Each drive wheel hangs on a swing arm, and I need the fixed piece it swings on. Take the middle of its foot on the base plate as zero, with y along the way of travel. The pivot axis runs along y, 12.5 mm above the plate. The arm's two eyes carry flanged bushes whose outer faces are at y = ±49; it turns on M6 shoulder screws with an 8 mm shoulder, 10 long, and wants 0.3 mm of end play each side. The plate offers 6.6 mm holes at y = ±14 and 5 mm dowels at y = ±30, standing 5 mm proud. Plate and block are drilled in different jigs, so expect about 0.1 mm of pitch error. The wheel pushes with up to 183 N along y, 120 mm out from the pivot, and the block sets its toe. Dry indoor use; 80 a year.

The length follows from the pivot: 2 x (49 + 0.3 - 10) = 78.6 mm, so the shoulders seat on the block's ends and leave the play. It is sawn from 19 mm bright square steel, which needs no milling on its faces.

Two round dowel holes 60 mm apart would not go onto both dowels with 0.1 mm of pitch error. The front hole is reamed 5 mm; the rear one is a slot, 7 x 5.03, pointing at it. The slot takes up the pitch and still fixes the toe, since 0.03 mm in 60 is 0.03 degrees.

The wheel's push twists the block with 183 x 0.12 = 22 N m. Two M6 screws into blind threads in the foot hold about 2 x 8,000 N x 0.15 x 14 mm = 34 N m by friction. Dowel hole and slot are 7 mm deep, which leaves 2.5 mm of steel under the pivot screw's thread.

The part in build123d (millimetres):

```python
"""Pivot block. Zero is on the pivot axis, 12.5 mm above the middle of the foot; the front is at -y."""

import math
from build123d import *

WHEEL_W = 32
TRACK = 400
WAIST_Y, WAIST_Z = 65, 770
SHOULDER_Y, SHOULDER_Z = 88, 1215
ARM_X = 214
NECK_Y = 76
BEZEL_WALL = 3.3
HIP_SCREWS, HIP_PEGS = ([(-114, y), (114, y)] for y in (10, 90))
TORSO_Y = 80
SPINE_T = 8
POST_WAIST = 73
POST_BACK = 94
POST_CHEST = 116
COLLAR_SCREW_X = 29
DISPLAY_SIZE = (520, 34, 335)
CARRIER_T = 8
VESA = 100
CARRIER_Y = BEZEL_WALL + DISPLAY_SIZE[1]
WRIST_V = -29
WRIST_X = 185
WRIST_PITCH = 30
BACK_SCREW_X = 120
FLOOR_SCREWS = [(-16, 0), (16, 0)]
CARD_D = 44
CARD_SCREWS = (-130, -60)
READER_X = 309
FACE_Z = 85
FACE_SCREWS = [(x, FACE_Z + z) for x in (-60, 60) for z in (-50, 50)]
PRINTER_X = (98, 242)
PRINTER_Y = (-168, -84)
PRINTER_TOP = 711
CASE_T = 1.5
PLATE_Z, PLATE_T = 70, 8
FLOOR_Z = PLATE_Z + PLATE_T
GEAR_X = 170
BRACKET_T = 4
GEAR_SCREWS = [(up, across) for up in (-25, 78) for across in (-30, 30)]
DOWEL_D = 5
PIVOT_RISE = 12.5
PIVOT_BAR = 19
PIVOT_SHOULDER = 10
PIVOT_PLAY = 0.3
PIVOT_DOWEL_HOLE = 7
BRACKET_HALF = 48
BUSH_FLANGE = (15, 1)
PIVOT_L = 2 * (BRACKET_HALF + BUSH_FLANGE[1] + PIVOT_PLAY - PIVOT_SHOULDER)
PIVOT_SCREWS, PIVOT_DOWELS = ([(0, -y), (0, y)] for y in (14, 30))
PIVOT_SLOT = (7, DOWEL_D + 0.03)  # the block's rear dowel stands in a slot that points at the front one: it sets the wheel's toe, whatever the dowels' distance
POST_THREAD = 12
WHEEL_SEAT = (TRACK - WHEEL_W) / 2 - GEAR_X
CASTORS = [(-114, 176), (114, 176)]
CASTOR_HOLES = 48
TIP_SPOTS = {"right front": (-150, -190), "left front": (150, -190), "right side": (-196, 40), "left side": (196, 40), "tail": (0, 240)}
TIP_HOLES = 40
DROP_SPOTS = [(-197, -185), (197, -185), (0, 274)]
DROP_EARS = 14
HOOP_RISE = 30
HOOP_SCREWS = {side: [(s * x, y) for x, y in row for s in (-1, 1)] for side, row in ((-1, [(35, -207), (150, -207), (228, 18)]), (1, [(221, 48), (172, 160), (108, 232)]))}
POST_COVER = 32
BATTERY_SIZE = (180, 255, 165)
BATTERY_Y = 100
BATTERY_PLAY = 0.3
ANGLE_Y = (10, 175)
ANGLE_HOLE = 18
PAD_SIZE = (170, 40, 6)
PAD_SQUEEZE = 2
POST_BATTERY = BATTERY_SIZE[2] + PAD_SIZE[2] - PAD_SQUEEZE
FRAME_T = 5
FOOT_PITCH = 56
FRAME_POSTS = {"front": ((80, -175), (80, -45)), "rear": ((168, 105), (95, 125))}  # at the foot, at the top
HIGH_HOOP_Z = 587
TOP_PLATE_Z = 711
TRAY_T = 6
SHELF_T = 5
SHELF_Z = HIGH_HOOP_Z + FRAME_T
FRAME_TOP = TOP_PLATE_Z + FRAME_T
TRAY_SCREWS = [(x, y) for x in (-118, 118) for y in (-30, 30)]
PC_HOLES = (212, 124)
SHELF_SCREWS = [(122, -54), (138, -26)]
MODULES = {"Wheel driver": (54, 120, 32, [(-157, -10), (157, -10)]), "Converter": (44, 76, 30, [(-74, 40), (-26, 40)]), "Joint driver": (34, 76, 24, [(17, 40)]),
           "Safety relay": (23, 76, 48, [(49, 40)]), "Contactor": (32, 76, 42, [(80, 40)]), "Control converter": (24, 76, 24, [(65, -55)]), "Drive fuse block": (32, 76, 24, [(97, -55)])}
FUSE_BLOCK, FUSE_X, FUSE_Y = (32, 76, 24), 70, 155
LIMITER_X = 38
CONTACTOR_X = 105
BASE_BOARD = (140, 90)
BASE_BOARD_AT = (-20, -52)
UPPER_BOARD = (100, 80)
UPPER_BOARD_Z = 1090
BOARD_EDGE = 5
STANDOFF = 10
TOP_LUGS = {"front": (-1, (-45, 45), (-125, -60), [(-30, -68), (30, -68)]), "rear": (1, (-45, 45), (144, 205), [(-30, 152), (30, 152)])}
SHAFT_D = 25
PAN_BEARING = (25, 37, 7)
HOUSING_OUT = 12
HUB_DRAW = 0.5
HUB_L = 32
HUB_FACE = 10
HUB_PCD = 43
CHEEK_X = 32
CHEEK_T = 10
CHEEK_PITCH = 50
SIDE_X = CHEEK_X + CHEEK_T + HOUSING_OUT + HUB_FACE
SIDE_T = 6
WAIST_HUB_X, ARM_HUB_X = SIDE_X - HUB_FACE, ARM_X - BRACKET_T / 2 - HUB_FACE
READER_SCREWS = [(-35, -7), (-35, 7)]  # below the axis, across
LEVER = 80
LEVER_HUB = 40
LEVER_HUB_R = 22
HEEL_Y = WAIST_Y + LEVER
HEEL_STOPS = [(s * (SIDE_X + SIDE_T / 2), HEEL_Y) for s in (-1, 1)]
SPINE_SCREWS = (865, 1010, 1155)
COMB_Z = 845
LOWER_COMB_SCREWS, UPPER_COMB_SCREWS = [(-37, 134), (37, 134)], [(-16, COMB_Z), (16, COMB_Z)]
SERVO_SHELF_SCREWS = (112, 124)
DECK_Z = 1258
DECK_SCREWS = (56, 120)
SPEAKER_Z = (945, 1035)
SPEAKER_PITCH = 63
AMPLIFIER, AMPLIFIER_Z = (36, 76, 18), 985
SERVO_HUB, SERVO_HUB_Z = (24, 76, 18), 1088
SERVO_H = 34
HORN_T = 4
HORN_PCD = 20
SERVO_SCREWS = [(x, y) for x in (13, 39) for y in (-11, 11)]
BELT_CENTRES = 57.35
PAN_FLANGE_T = 5
PAN_PCD = 57
PAN_COLUMN = 23
PAN_STOP_Z = 35
BRIDGE_SCREWS = [(-27, 13), (27, 13)]
YOKE_Z = 1316
YOKE_W = 28
LEG_T = 8
YOKE_SCREWS, SLEEVE_SCREW_Y = [(x, y) for x in (-13, 13) for y in (-9, 9)], 19.5
GIMBAL_X = -20
GIMBAL_Y = 23.5
GIMBAL_T = 3
IDLER_GAP = 3
YOKE_X = (GIMBAL_X - GIMBAL_T - IDLER_GAP, GIMBAL_X + SERVO_H + HORN_T)
HEAD_PLATE_Y, HEAD_PLATE_T = -(GIMBAL_Y + GIMBAL_T + SERVO_H + HORN_T), 3
MAST_SCREW_Z = (-26, -12)
PITCH = {3: 0.5, 4: 0.7, 5: 0.8, 6: 1, 8: 1.25, 22: 1.5}
X, Y, Z = Vector(1, 0, 0), Vector(0, 1, 0), Vector(0, 0, 1)
CUT = Mode.SUBTRACT
ON_BASE = (Align.CENTER, Align.CENTER, Align.MIN)


def facing(point, way, across=None):
    """A place whose z points along way."""
    way = Vector(way).normalized()
    across = Vector(across) if across else X if abs(way.Z) > 0.9 else Z
    return Location(Plane(Vector(point), across - way * across.dot(way), way))


def spot(place, *point):
    return (place * Pos(*point)).position


def bolt_circle(pcd, count=4, start=45):
    return [(pcd / 2 * math.cos(a), pcd / 2 * math.sin(a)) for a in (math.radians(start + 360 * k / count) for k in range(count))]


def corners(w, h, x=0, y=0):
    return [(x + i * w / 2, y + j * h / 2) for i in (-1, 1) for j in (-1, 1)]


def bosses(d, points, way, length, mode=Mode.ADD):
    with Locations(*[facing(p, way) for p in points]):
        Cylinder(d / 2, length, align=ON_BASE, mode=mode)


def holes(d, points, way, depth):
    bosses(d, points, way, depth, CUT)


PRINTER_FLOOR = SHELF_Z + SHELF_T
PRINTER_MID = (sum(PRINTER_X) / 2, sum(PRINTER_Y) / 2)
WING_SCREW = (200, -135)
CASE_SCREWS = [(PRINTER_X[1], PRINTER_MID[1], z) for z in (PRINTER_FLOOR + 30, PRINTER_TOP - 25)]
LID_SCREWS = [(PRINTER_X[1] - 22, PRINTER_Y[1], z) for z in (PRINTER_FLOOR + 30, PRINTER_TOP - 25)]
BACK_SCREWS = [(-BACK_SCREW_X, WRIST_V), (BACK_SCREW_X, WRIST_V)]


def level(points, z=0):
    return [(x, y, z) for x, y in points]


def in_edges(places, t):
    """Blind M4 holes in both ends of a cross plate."""
    return [(4, [(hand * SIDE_X, p, t / 2) for p in places], X * -hand, 12, "blind") for hand in (-1, 1)]


def module_screws(length, x=0, y=0):
    return [(x, y - length / 2 + 5), (x, y + length / 2 - 5)]


def board_holes(size, x=0, y=0):
    return [(x + i * (size[0] / 2 - BOARD_EDGE), y + j * (size[1] / 2 - BOARD_EDGE)) for i in ((-1, 0, 1) if size == BASE_BOARD else (-1, 1)) for j in (-1, 1)]


HANDS = (-1, 1)
FEET = [Pos(hand * foot[0], foot[1], FLOOR_Z) * Rot(0, 0, 90 * (which == "rear")) for which, (foot, _) in FRAME_POSTS.items() for hand in HANDS]
FOOT_SCREWS = [tuple(spot(foot, s * FOOT_PITCH / 2, 0))[:2] for foot in FEET for s in (-1, 1)]
DROPS = [facing((x, y, PLATE_Z), -Z) for x, y in DROP_SPOTS]
DROP_SCREWS = [tuple(spot(drop, s * DROP_EARS, 0))[:2] for drop in DROPS for s in (-1, 1)]
CASTOR_SCREWS = [p for spots, pitch in ((CASTORS, CASTOR_HOLES), (TIP_SPOTS.values(), TIP_HOLES)) for at in spots for p in corners(pitch, pitch, *at)]
ANGLES = [*[facing((hand * (BATTERY_SIZE[0] / 2 + BATTERY_PLAY), y, FLOOR_Z), Z, X * hand) for hand in HANDS for y in ANGLE_Y],
          *[facing((x, BATTERY_Y + side * (BATTERY_SIZE[1] / 2 + BATTERY_PLAY), FLOOR_Z), Z, Y * side) for side, x in ((-1, 0), (1, -30))]]
ANGLE_FEET = [tuple(spot(angle, ANGLE_HOLE, 0))[:2] for angle in ANGLES]
MODULE_SCREWS = [p for _, length, _, places in MODULES.values() for x, y in places for p in module_screws(length, x, y)]
FUSE_SCREWS = [p for x in (LIMITER_X, FUSE_X, CONTACTOR_X) for p in module_screws(FUSE_BLOCK[1], x, FUSE_Y)]
CHEEK_THREADS, CHEEK_BORES = ([(s * CHEEK_PITCH / 2, FRAME_TOP - WAIST_Z, CHEEK_T / 2) for s in row] for row in ((-1, 1), (0,)))
SPEAKER_SCREWS = [p for z in SPEAKER_Z for p in corners(SPEAKER_PITCH, SPEAKER_PITCH, 0, z)]
UPPER_BOARD_SCREWS = board_holes(UPPER_BOARD[::-1], TORSO_Y, UPPER_BOARD_Z)
AMPLIFIER_SCREWS = [(TORSO_Y + y, AMPLIFIER_Z) for _, y in module_screws(AMPLIFIER[1])]
SERVO_HUB_SCREWS = [(x, SERVO_HUB_Z) for _, x in module_screws(SERVO_HUB[1])]
MAST_SCREWS = [(YOKE_X[0] - LEG_T / 2, z) for z in MAST_SCREW_Z]
WRIST_SCREWS = corners(2 * WRIST_X, WRIST_PITCH, 0, WRIST_V)
PAN_SERVO_Y, PAN_TOP = NECK_Y + BELT_CENTRES, YOKE_Z - DECK_Z
SHAFT_ENDS = {"Waist shaft": WAIST_HUB_X + HUB_L - HUB_DRAW, "Shoulder shaft": ARM_HUB_X + HUB_L - HUB_DRAW}
POSTS = {"Cover post": POST_COVER, "Battery post": POST_BATTERY, "Waist post": POST_WAIST, "Back post": POST_BACK, "Chest post": POST_CHEST}
PULLEY_FACE, PULLEY_FLANGE, PULLEY_HUB = 10.3, 1.2, 7.5
PULLEY_END = PULLEY_FACE / 2 + PULLEY_FLANGE
FACE_BACK = HEAD_PLATE_Y - HEAD_PLATE_T
TAPPED = {
    "Base plate": [(8, level(FOOT_SCREWS), Z, PLATE_T), (6, level(HOOP_SCREWS[-1] + HOOP_SCREWS[1] + CASTOR_SCREWS), Z, PLATE_T), (5, level(ANGLE_FEET), Z, PLATE_T),
                   (3, level(DROP_SCREWS), Z, PLATE_T)],
    "Pivot block": [(6, level(PIVOT_SCREWS, -PIVOT_RISE), Z, 11, "blind"), *[(6, [(0, s * PIVOT_L / 2, 0)], Y * -s, 13, "blind") for s in (-1, 1)]],
    "Spring post": [(6, [(0, 0, 0)], Z, POST_THREAD + 0.5)],
    "Computer strap": [(4, [(s * PC_HOLES[0] / 2, 0, 0) for s in HANDS], Z, FRAME_T)],
    "Upper hoop": [(5, level(SHELF_SCREWS), Z, FRAME_T)],
    "Lower hoop": [(4, level(TRAY_SCREWS + FUSE_SCREWS), Z, FRAME_T)],
    "Top plate": [(4, level(HIP_SCREWS + LOWER_COMB_SCREWS), Z, FRAME_T), (5, level(TOP_LUGS["front"][3] + TOP_LUGS["rear"][3] + HEEL_STOPS), Z, FRAME_T)],
    "Electronics tray": [(4, level(MODULE_SCREWS), Z, TRAY_T), (3, level(board_holes(BASE_BOARD, *BASE_BOARD_AT)), Z, TRAY_T)],
    "Waist cheek": [(6, CHEEK_THREADS, Y, 14, "blind"), (3, [(y, up, 0) for up, y in READER_SCREWS], Z, CHEEK_T)],
    "Hub": [(5, level(bolt_circle(HUB_PCD), 2), Z, HUB_FACE - 2)],
    "Waist lever": [(6, [(0, LEVER_HUB_R + 0.5, LEVER_HUB / 2)], -Y, LEVER_HUB_R - SHAFT_D / 2 + 2)],
    "Side plate": [(3, level(UPPER_BOARD_SCREWS + [(SHOULDER_Y + y, SHOULDER_Z + up) for up, y in READER_SCREWS]), Z, SIDE_T), (4, level(AMPLIFIER_SCREWS), Z, SIDE_T)],
    "Spine plate": [*in_edges(SPINE_SCREWS, SPINE_T), (3, level(SPEAKER_SCREWS), Z, SPINE_T), (4, level(UPPER_COMB_SCREWS + SERVO_HUB_SCREWS), Z, SPINE_T)],
    "Servo shelf": in_edges(SERVO_SHELF_SCREWS, SPINE_T),
    "Neck deck": [*in_edges(DECK_SCREWS, SPINE_T), (4, [(x, NECK_Y + y, 0) for x, y in bolt_circle(PAN_PCD)] + [(x, PAN_SERVO_Y - y, 0) for x, y in BRIDGE_SCREWS], Z, SPINE_T)],
    "Screen carrier": [(6, level(WRIST_SCREWS), Z, CARRIER_T), (4, level(BACK_SCREWS), Z, CARRIER_T)],
    "Pan housing": [(3, [(s * COLLAR_SCREW_X, 0, 0) for s in HANDS], Z, PAN_FLANGE_T), *[(4, [(0, s * PAN_COLUMN, PAN_STOP_Z)], Y * -s, 7) for s in (-1, 1)]],
    "Pan shaft": [(3, level(YOKE_SCREWS + [(0, -SLEEVE_SCREW_Y), (0, SLEEVE_SCREW_Y)], PAN_TOP), -Z, 6)],
    **{name: [(8, [(0, 0, s * end)], Z * -s, 17, "blind") for s in HANDS] for name, end in SHAFT_ENDS.items()},
    **{name: [(4, [(0, 0, 0)], Z, 11, "blind"), (4, [(0, 0, length)], -Z, 11, "blind")] for name, length in POSTS.items()},
    "Yoke": [(3, [(x, YOKE_W / 2, z) for x, z in MAST_SCREWS], -Y, 7, "blind")],
    "Gimbal": [(4, [(0, GIMBAL_Y + GIMBAL_T, 0)], -Y, GIMBAL_T)],
    "Spring anchor": [(4, [(0, 0, 0)], Z, 11, "blind")],
    # bought units
    "Wheel gearhead": [(6, level(GEAR_SCREWS), -Z, 14)],
    "Wheel axle": [(6, [(0, 0, WHEEL_SEAT + WHEEL_W - 0.5)], -Z, 17)],
    "Ticket printer": [(3, [(x - CASE_T, y, z) for x, y, z in CASE_SCREWS], -X, 7), (3, [(x, y - CASE_T, z) for x, y, z in LID_SCREWS], -Y, 7), (6, [(*WING_SCREW, PRINTER_FLOOR)], Z, 12)],
    "Touch display": [(4, [(x, CARRIER_Y, z) for x, z in corners(VESA, VESA)], -Y, 10)],  # VESA 100
    "Card reader": [(3, [(READER_X, CARD_D - 4, v) for v in CARD_SCREWS], -Y, 8)],
    "Floor sensor": [(3, level(FLOOR_SCREWS), Z, 7)],
    "Face display": [(3, [(x, FACE_BACK, z) for x, z in FACE_SCREWS], -Y, 6.5)],
    "Servo case": [(3, level(SERVO_SCREWS), Z, 7), (4, [(0, 0, 0)], Z, 9)],
    "Servo horn": [(3, level(bolt_circle(HORN_PCD), SERVO_H), Z, HORN_T)],
    "Pan pulley": [(4, [(PAN_BEARING[0] / 2 - 0.5, 0, 0)], X, 11)],
    "Servo pulley": [(4, [(3.4, 0, -PULLEY_END - PULLEY_HUB / 2)], X, 4.6)],
    "Encoder ring": [(4, [(0, SHAFT_D / 2 - 0.5, 14)], Y, 7)],
    "Board standoff": [(3, [(0, 0, STANDOFF)], -Z, 6.5)],
    "Hoop standoff": [(6, [(0, 0, HOOP_RISE)], -Z, 12)],
    "Panel nut": [(22, [(0, 0, 0)], Z, 5)],
}


def tap(piece):
    for d, mouths, way, depth, *blind in TAPPED[piece]:
        holes(d, mouths, way, depth)
        if blind:
            holes(d - PITCH[d], mouths, way, depth + 3 * PITCH[d])


def pivot_slot():
    with BuildSketch(Plane.XY.offset(-PIVOT_RISE)) as sketch:
        with Locations(PIVOT_DOWELS[1]):
            SlotOverall(*PIVOT_SLOT, rotation=90)
    return sketch.sketch


with BuildPart() as pivot:
    with Locations((0, 0, -PIVOT_RISE)):
        Box(PIVOT_BAR, PIVOT_L, PIVOT_BAR, align=ON_BASE)
    holes(DOWEL_D, level(PIVOT_DOWELS[:1], -PIVOT_RISE), Z, PIVOT_DOWEL_HOLE)
    extrude(pivot_slot(), PIVOT_DOWEL_HOLE, mode=CUT)
    tap("Pivot block")

result = pivot.part
```
